A drone's spray tank empties through a threaded neck underneath: M36 × 1.5, 15 mm long, with a 21 mm bore. Design what closes it and leads the liquid, about 1.5 L/min under light suction, into a hose elbow with a 6 mm long G1/8 stud and its own seal. A strainer with a flange 26 mm across and 1 mm thick sits loose in the neck and must lift out for cleaning when the closure is unscrewed by hand. A flat ring gasket round that flange, 35 mm outside and 1.5 mm thick, is squeezed to 1.25 mm against the neck's end. It handles crop chemicals daily. One per machine, 100 machines a year.

At 100 a year a threaded mould would not pay, so the cap is turned from PP bar. PP withstands most crop chemicals and cuts cleanly.

It is a cup, 44 mm outside and 22 mm high, which leaves 4 mm of wall round the M36 thread. A smooth outside would give a wet glove no hold to tighten or unscrew it, so twelve grip flutes run the full height of its side, milled 1.5 mm deep with a 10 mm cutter; they leave 2.5 mm of wall over the thread and 2.2 mm over its relief. The floor is 8 mm thick and tapped G1/8 right through, so it holds the whole 6 mm stud and gives the elbow's seal a flat face outside.

The inner floor is flat and does two jobs: it presses the gasket against the neck and supports the strainer's flange. The thread is 10 mm long and stops 4 mm above the floor. A 36.6 mm relief there gives the threading tool room to run out and lets the neck close on the gasket before the threads end. The outer bottom edge has a 2 mm chamfer.

CAD program (build123d, mm):

```python
"""Outlet cap."""

from build123d import *

PORT_D = 9.73
RELIEF_OVER = 0.6  # a thread relief, over the major diameter
OUTLET_D = 36
OUTLET_CAP_D, OUTLET_CAP_H, OUTLET_CAP_FLOOR, OUTLET_CAP_EDGE, OUTLET_THREAD = 44, 22, 8, 2, 10
OUTLET_CAP_FLUTES, OUTLET_CAP_FLUTE_D, OUTLET_CAP_FLUTE_DEPTH = 12, 10, 1.5  # a grip for wet gloves
CUT = Mode.SUBTRACT
ON_BASE = (Align.CENTER, Align.CENTER, Align.MIN)


def rod(diameter, start, end, at=Location(), mode=Mode.ADD):
    """A cylinder along the Z of a place."""
    with Locations(at * Pos(0, 0, min(start, end))):
        Cylinder(diameter / 2, abs(end - start), align=ON_BASE, mode=mode)


rim = OUTLET_CAP_H - OUTLET_CAP_FLOOR
with BuildPart() as cap:
    rod(OUTLET_CAP_D, -OUTLET_CAP_FLOOR, rim)
    chamfer(cap.edges().sort_by(Axis.Z)[0], OUTLET_CAP_EDGE)
    rod(OUTLET_D, 0, rim, mode=CUT)
    rod(OUTLET_D + RELIEF_OVER, 0, rim - OUTLET_THREAD, mode=CUT)  # thread relief
    rod(PORT_D, -OUTLET_CAP_FLOOR, 0, mode=CUT)
    with PolarLocations((OUTLET_CAP_D + OUTLET_CAP_FLUTE_D) / 2 - OUTLET_CAP_FLUTE_DEPTH, OUTLET_CAP_FLUTES):
        Cylinder(OUTLET_CAP_FLUTE_D / 2, 2 * OUTLET_CAP_H, mode=CUT)

result = cap.part
```
